A scissor lift has two cross axles of 24.9 mm, and each must be kept from sliding sideways through the two arms it joins. Measured from the middle of the machine:

- Lower axle: the arm's outer face is at 229.5 mm and a roller's inner face at 290.2. Between them the piece is also a target and a seat. A proximity switch at 262 mm looks up from 20 mm below the axle's centre, with a range of 4 mm. A service hook, 12 mm thick and with an 18.2 mm seat radius, bears from 275.7 to 287.7 mm with 5 kN.
- Upper axle: the arm's inner face is at 230.5 mm, with free space towards the middle.

One design for all four places, please: 480 a year. It must go on without machining the axle there.

The lower axle sets the shape, since the piece must locate, trip a switch and carry a hook. A long plain sleeve does all three, turned from mild steel tube.

The outside diameter is 36 mm. That fits the hook's seat with 0.2 mm to spare and passes 2 mm above the switch, half its range. The length of 59.6 mm nearly fills the 60.7 mm between arm and roller. Set 0.2 mm from the arm, it leaves 0.9 mm to the roller, and the hook faces solid steel.

The bore is 25 mm, so it slides onto the axle, and the hook's load passes straight through the wall. An M6 set screw at mid length fixes it without a groove or hole in the axle. The 5.5 mm wall gives it enough thread. On the lower axle its hole lies from 256.5 to 262.5 mm and can turn to face the switch, but a steel screw 6 mm long fills it and passes 1.5 mm above the switch, within its range. The sleeve is the same from both ends, so it also fits the upper axle either way round.

CAD program (CadQuery, mm):

```python
"""Axle collar, along z from one end; on the lower axle that end lies 229.7 mm from the middle of the machine."""

import cadquery as cq

PIN_BORE = 25
AXLE_COLLAR_D, AXLE_COLLAR_L = 36, 59.6


def sleeve(outer, bore, length, c=0.5):
    return (
        cq.Workplane("XY")
        .circle(outer / 2)
        .circle(bore / 2)
        .extrude(length)
        .faces("|Z")
        .edges()
        .chamfer(c)
    )


cross_hole = (
    cq.Workplane("YZ", origin=(0, 0, AXLE_COLLAR_L / 2))
    .circle(6 / 2)
    .extrude(AXLE_COLLAR_D)
)
collar = sleeve(AXLE_COLLAR_D, PIN_BORE, AXLE_COLLAR_L).cut(cross_hole)

result = collar
```
